- Back plate of an insulating hood between a relay and its contactor. It separates the live blades from the relay's lid and holds the hood.
- Depths are from the lid's face, heights from the hood's lower edge, x from the middle blade.
- Lid: 54.4 mm wide, its middle at x 0; three collars, 4.7 x 11.2 mm and 2.7 mm high, centred at x -13.35, 4.45 and 22.25, height 7.1.
- Outer blades: riveted in place after this part is laid on, they run flat across it at depth 1.7.
- Hood: 78 x 31.1 mm outside, walls 1.2 mm. Four ears, 6 mm wide and 1.2 mm thick, reach back over this part's edges: x ±32 on top, x -20 and 13.4 below. Their eyes are 3.8 mm wide, from depth 0.85 to 2.0. Inside, partitions 1.2 mm thick at x -9.5 and 18.4 are notched for a lip, from height 1.2 to 2.5 and down to depth 4.7; two more at x ±30 begin at depth 4.25 and have no notch.
- 690 V, closed panel, -25 to +40 °C.
- 100,000 a year.

The outer blades leave 1.7 mm above the lid. A plate 1.6 mm thick fits in that gap, and the riveted blades then trap it, so it needs no fastening of its own.

Three openings of about 4.9 x 11.4 mm pass the lid's collars with about 0.1 mm all round and locate the plate sideways.

The outline is the hood's. At each ear a recess 1.3 mm deep lets the ear lie flush, and in it stands a barb 3.4 mm wide and 0.5 mm high. With 0.1 mm play under the ear, 0.4 mm of the barb holds. Its ramp faces the oncoming hood.

Along the lower edge, from x -28 to 28, a lip 0.95 mm thick reaches 2.8 mm into the hood and covers the joint, except at the collars. It stops short of the hood's partitions at x ±30, so the last 11 mm at each end stay uncovered. Its underside lies 0.05 mm above the lower edge of the openings' wide end, so that they cut it right through at each collar. If the two were level, the openings' taper would leave a film of the lip, up to 0.03 mm thick, which no mould can fill.

It is injection-moulded in PA6 V0, which insulates and is flame-retardant. Behind the live outer blades, which reach past the lid's sides, the plate is closed: through a slot there, even one only 1.3 mm past the lid, a stray strand or a thin screwdriver could touch 690 V from outside.

The part in FreeCAD (millimetres):

```python
"""Back plate of the hood (shroud). x is the brief's; depth runs along +y from the lid's face at y = 28.5, height along +z from the hood's lower edge at z = 40.2."""

import math

import FreeCAD as App
import Part
from FreeCAD import Vector

DRAFT = 0.5
PLAY = 0.15
PITCH = 17.8
POLES = (-PITCH, 0, PITCH)
LINE_X = (3.2, 5.7)
RUN_Y = 30.2
TAB_Z = (42.8, 51.8)
SHROUD_HALF, SHROUD_Y, SHROUD_Z, SHROUD_WALL = 39, (28.6, 50), (40.2, 71.3), 1.2
CLIPS = [((-32, 32), SHROUD_Z[1], 1), ((-20, 13.4), SHROUD_Z[0], -1)]  # pairs of catches: xs, z, way out
CLIP_Y = 29.4


def about(middle, half):
    return middle - half, middle + half


def block(xs, ys, zs):
    (x0, x1), (y0, y1), (z0, z1) = sorted(xs), sorted(ys), sorted(zs)
    return Part.makeBox(x1 - x0, y1 - y0, z1 - z0, Vector(x0, y0, z0))


def across(points, xs):
    """Extrudes a (y, z) outline along x."""
    outline = Part.makePolygon([Vector(xs[0], y, z) for y, z in points + points[:1]])
    return Part.Face(outline).extrude(Vector(xs[1] - xs[0], 0, 0))


def round_stubs(gap, ys):
    """A block for the opening at each of the lid's collars, wider by gap all round than the conductor inside the collar, narrowing from ys[0] down to ys[1]."""
    inset = (ys[0] - ys[1]) * math.tan(math.radians(DRAFT))
    z0, z1 = TAB_Z[0] - gap, TAB_Z[1] + gap
    stubs = []
    for x in POLES:
        x0, x1 = x + LINE_X[0] - gap, x + LINE_X[1] + gap
        stubs.append(Part.makeWedge(x0 + inset, ys[1], z0 + inset, z0, x0,
                                    x1 - inset, ys[0], z1 - inset, z1, x1))
    return stubs


ys, (low, high) = (SHROUD_Y[0], RUN_Y), SHROUD_Z
base = block(about(0, SHROUD_HALF), ys, SHROUD_Z)
lip = block(about(0, 28), (RUN_Y, RUN_Y + 2.8), (low + SHROUD_WALL + PLAY + 0.05, low + 2.35))  # a lip covers the joint; the 0.05 lets the tapered openings cut it right through
base = base.fuse(lip).removeSplitter()

cuts = round_stubs(1.1 + PLAY, (RUN_Y + 3, ys[0]))
catches = []
for xs, edge, out in CLIPS:
    z = edge - out * (SHROUD_WALL + 0.1)
    for x in xs:
        cuts.append(block(about(x, 3.1), ys, (z, edge)))
        catches.append(across([(CLIP_Y, z), (CLIP_Y, z + out * 0.5), (RUN_Y, z)], about(x, 1.7)))

result = base.cut(cuts).fuse(catches).removeSplitter()
Part.show(result)
```
